PFA creeps, so a hose pushed on a ribbed nipple loosens in time. This part must keep it tight for the life of a water-cooled vacuum gun. Two go in each gun, 400 a year.

- Hose: 6 mm outside, 4 mm bore, water at 4 bar.
- Nipple, measured from the plate it stands on: a 6.03 mm collar up to 3 mm, then a 4.8 mm stem up to 12 mm. Three grooves, 4.2 mm at the root, end 9.5 mm from the plate.
- Over the stem the hose swells to about 6.6 mm.
- The two nipples stand 8.4 mm apart, centre to centre, and the parts on them must not touch.
- It is fitted from the far end of a hose about 285 mm long, so it must slide along the hose and be driven home with a simple drift.

To stop creep, the plastic must be shut in all round the stem. A plain steel sleeve does that. Its 6 mm bore slides along the free hose, and over the stem it leaves only 0.6 mm for a wall that wants 0.9 mm, so PFA is forced into the nipple's grooves.

At 11 mm long, and driven down to the plate, it covers all three grooves. At the bottom it presses onto the 6.03 mm collar with 0.03 mm of interference, and that holds it.

The leading end opens to 6.8 mm over 1.5 mm, enough to swallow the swollen hose without shaving it.

An outside of 7.6 mm leaves 0.8 mm between neighbours. The 0.8 mm wall is ample: even 20 MPa from the squeezed plastic gives 20 × 6 / 1.6 = 75 MPa. Turned from 304 and tumbled, it does not rust beside water.

The model, in CadQuery:

```python
"""Ferrule. Is pushed along the hose and over the nipple's ribs by a slotted drift, and squeezes the hose's wall from 0.9 to 0.6."""

import cadquery as cq

LEAD_IN = 1.5
HOSE_D = 6
FERRULE_D = 7.6
FERRULE_MOUTH = 6.8
FERRULE_L = 11

result = (
    cq.Workplane("XZ")
    .moveTo(FERRULE_MOUTH / 2, 0)
    .lineTo(FERRULE_D / 2, 0)
    .lineTo(FERRULE_D / 2, FERRULE_L)
    .lineTo(HOSE_D / 2, FERRULE_L)
    .lineTo(HOSE_D / 2, LEAD_IN)
    .close()
    .revolve(360, (0, 0, 0), (0, 1, 0))
)
```
